Two angular contact bearings, 28 mm outside, sit in a plate and take a ball screw's thrust, up to 1,700 N at stall. Something must clamp their outer rings against the shoulder behind them. That is this part.

Take the outer bearing's face as zero, outward positive. The plate's surface is at 1 mm and its bore is 28 H7. Four M4 threads lie on a 37 mm circle, at 90°. A housing around it leaves a round space 45 mm across. The inner rings, 17.1 mm outside, turn with the screw, and so does a 17 mm spacer that runs out to 6 mm. There a locknut starts, 25 mm across, also turning. The clamping force must reach the outer rings whatever the tolerances do. It runs enclosed, with a trace of grease. Yearly need: 1,000.

A round part with one critical face suits turning: spigot, pressing face and bore come from one chucking of free-cutting steel, which is then blackened.

The spigot is 27.96 mm across and 1.6 mm long, but the bearing lies only 1 mm below the plate. So the flange stands clear of the plate, nominally by 0.6 mm, and all the screw force goes into the rings. A 23 mm recess in the spigot limits contact to the outer ring.

The 18 mm bore leaves 0.5 mm around the turning spacer. With a 4 mm flange the cap ends at 5.6 mm, which is 0.4 mm short of the locknut. The flange is 44 mm across, to surround four 4.5 mm holes and still fit the 45 mm space. Stall thrust comes to 1,700 / 4 = 425 N for each screw, which its preload must exceed.

CAD program (CadQuery, mm):

```python
"""Bearing cap. z = 0 is the flange's inner face, 1.6 outward of the bearing's face; +z points outward."""

import cadquery as cq

CLEAR = {3: 3.4, 4: 4.5, 5: 5.5}
PIN_LEAD_IN = 0.3
FIXED_OD = 28
SHOULDER_D = 23
CAP_D, CAP_T, CAP_BORE, CAP_SPIGOT, CAP_PCD = 44, 4, 18, 1.6, 37  # the cap bears on the outer rings, 0.6 clear of the plate
CAP_SCREWS = [(CAP_PCD / 2 * u, CAP_PCD / 2 * v) for u, v in ((1, 0), (0, 1), (-1, 0), (0, -1))]
FIT = 0.04

spigot = (
    cq.Workplane("XY")
    .circle((FIXED_OD - FIT) / 2)
    .extrude(-CAP_SPIGOT)
    .faces("<Z")
    .edges()
    .chamfer(PIN_LEAD_IN)
)

cap = (
    cq.Workplane("XY")
    .circle(CAP_D / 2)
    .extrude(CAP_T)
    .edges("%CIRCLE")
    .chamfer(PIN_LEAD_IN)
    .union(spigot)
    .faces("<Z")
    .workplane()
    .cboreHole(CAP_BORE, SHOULDER_D, CAP_SPIGOT)
    .pushPoints(CAP_SCREWS)
    .hole(CLEAR[4])
)

result = cap
```
